Each feeder switch stands on two parallel rails on the floor of the live compartment. Please design one rail that suits all four places in the cabinet, left and right; 6,000 a year.

Datum: the rail's middle, on the floor.
- Three post insulators, 70 mm across the foot, stand 42 mm up at −240, 0 and +240 mm. Each has two M8 threads in its foot, 36 mm apart along the rail.
- One end meets the switch's mechanism plate squarely, at 453 mm.
- On two of the four rails a bearing stand sits 42 mm up near the other end, with M8 screws at 419 mm along and ±25 mm across. The two switches are mirrored.
- M8 floor studs: ±300 mm along, ±72 mm across.
- A barrier holder needs an upright face 55 mm from the middle line.

In a fault each post's top, 220 mm above its foot, is pushed along the rail with 880 N/m × 0.65 m / 2 = 290 N. Expect condensation.

The rail must lift three posts by 42 mm, leave their screws reachable from below, and sit on studs beside them. A hat section does all of this in one piece of 3.04 mm mild steel, laser cut and folded.

The crown is 110 mm wide outside, which puts its flanks at 55 mm and gives the 70 mm post feet a flat seat. The hollow under it is 39 mm high, so the post screws go in from below through 9 mm holes. The brims reach 86 mm from the middle, and the floor nuts are tightened on them from above.

The floor holes are 11 mm for M8 studs. The rail is welded into a frame before it is lowered on, and 1.5 mm each way takes up the weld's error.

It is 906 mm long, so that either end can butt against the mechanism plate. The bearing stand's holes are repeated at both ends for the same reason. Zinc plating follows welding.

The part in CadQuery (millimetres):

```python
"""Switch rail."""

import cadquery as cq

T = 3.04
CLEAR = {6: 6.6, 8: 9, 10: 11, 12: 13.5}  # clearance holes
FLOOR_H = 28
PITCH = 240
PHASES = tuple(235 + k * PITCH for k in range(3))
POST_BOLTS = 36
BASE_H = 70
INNER_PLATE_X, OUTER_PLATE_X = 22, 928  # the faces toward the poles
RAIL_CROWN, RAIL_BRIM, RAIL_BOLTS = 52, 86, [(x, y) for x in (-300, 300) for y in (-72, 72)]
STAND_BOLT_X, STAND_BOLT_Y = 56, (-25, 25)


def symmetric(points):
    """The points of a right half, after their mirror images."""
    return [(-u, v) for u, v in reversed(points)] + points


def at_bend(edge):
    return abs(edge.Center().y) < RAIL_BRIM - 1


POST_HOLES = [(-POST_BOLTS / 2, 0), (POST_BOLTS / 2, 0)]

half, top = (OUTER_PLATE_X - INNER_PLATE_X) / 2, BASE_H - FLOOR_H
under = symmetric([(RAIL_CROWN, top - T), (RAIL_CROWN, 0), (RAIL_BRIM, 0)])
over = symmetric([(RAIL_CROWN + T, top), (RAIL_CROWN + T, T), (RAIL_BRIM, T)])

rail = (
    cq.Workplane("YZ")
    .polyline(under + over[::-1])
    .close()
    .extrude(half, both=True)
)

# inside, then outside of the bends
rail = rail.edges("|X and (not (<Z or >Z))").filter(at_bend).fillet(T)
rail = rail.edges("|X and (<Z or >Z)").filter(at_bend).fillet(2 * T)

result = (
    rail.faces(">Z")
    .workplane(origin=(0, 0, 0))
    .pushPoints([(k * PITCH + x, y) for k in (-1, 0, 1) for x, y in POST_HOLES])
    .hole(CLEAR[8])
    .pushPoints([(s * (PHASES[1] - STAND_BOLT_X), y) for s in (-1, 1) for y in STAND_BOLT_Y])
    .hole(CLEAR[8])
    .pushPoints(RAIL_BOLTS)
    .hole(CLEAR[10])
)
```
